A steel plunger, 17.96 mm across, moves the electrode of a vacuum capacitor up and down by 9 mm, and needs a straight, greased bearing that also serves as its lower end stop. Down from the plane where the drive nut's 25 mm flange must stop, the bearing is held in a soft copper end plate with a 22.00 mm bore from 2 to 25 mm depth; below that it hangs inside a bellows of 24 mm bore, whose moving floor rises to 72.9 mm, and above the end plate a housing leaves 26 mm. The nut can land with 450 N when the knob is forced, the air in the bellows must get out and in as it moves, the body reaches 125 °C and is already sealed when this part goes in, and 3,000 are made a year.

The running length stands inside the bellows, where it costs no height. The guide is turned from phosphor bronze, which slides well on steel, and is pressed in cold because the sealed body can't return to the furnace.

The seat is 22.03 mm across and 20 mm long, 0.01 to 0.05 mm tight in the end plate. Pressing squeezes the bore, which has only 0.04 mm of play to lose. So the upper 29 mm is relieved to 18.5 mm, and the plunger runs only in the lower 39 mm, honed to 18 mm. Over that length the play lets it lean by 0.04 / 39, or 1 in 1,000.

Below the seat the outside is 21.8 mm, 1.1 mm clear of the bellows. The length of 68 mm stops 4.9 mm above its floor.

A 24 mm head, 2 mm thick, takes the nut. It rests on about 72 mm² of copper: 450 / 72 = 6 MPa, which soft copper bears. A 2 mm cross hole at 27 mm depth, just below the end plate, lets air from the bellows into the relief and up past the plunger.

CAD program (FreeCAD, mm):

```python
"""Guide."""

import FreeCAD as App
import Part
from FreeCAD import Vector

LOOSE = 0.2
SLEEVE_D = 18
GUIDE_D, GUIDE_L, GUIDE_HEAD_D, GUIDE_HEAD_H = 22, 68, 24, 2
GUIDE_TIGHT, GUIDE_SEAT_L = 0.03, 20
GUIDE_RELIEF_D, GUIDE_RELIEF_L, VENT_D, VENT_DOWN = 18.5, 29, 2, 27
EDGE = 0.3  # broken edges


def revolved(points):
    """A solid of revolution about z from (radius, z) corners."""
    corners = [Vector(r, 0, z) for r, z in points]
    section = Part.Face(Part.makePolygon(corners + corners[:1]))
    return section.revolve(Vector(0, 0, 0), Vector(0, 0, 1), 360)


body, seat, seat_end = (GUIDE_D - LOOSE) / 2, (GUIDE_D + GUIDE_TIGHT) / 2, -GUIDE_HEAD_H - GUIDE_SEAT_L
guide = revolved([(0, 0), (0, -GUIDE_L), (body - EDGE, -GUIDE_L), (body, EDGE - GUIDE_L), (body, seat_end - EDGE), (seat, seat_end),
                  (seat, -GUIDE_HEAD_H), (GUIDE_HEAD_D / 2, -GUIDE_HEAD_H), (GUIDE_HEAD_D / 2, 0)])
bore = Part.makeCylinder(SLEEVE_D / 2, GUIDE_L, Vector(0, 0, -GUIDE_L))
relief = Part.makeCylinder(GUIDE_RELIEF_D / 2, GUIDE_RELIEF_L, Vector(0, 0, -GUIDE_RELIEF_L))
vent = Part.makeCylinder(VENT_D / 2, GUIDE_D, Vector(0, 0, -VENT_DOWN), Vector(1, 0, 0))  # lets the bellows breathe
guide = guide.cut(bore).cut(relief).cut(vent)

result = guide
Part.show(result)
```
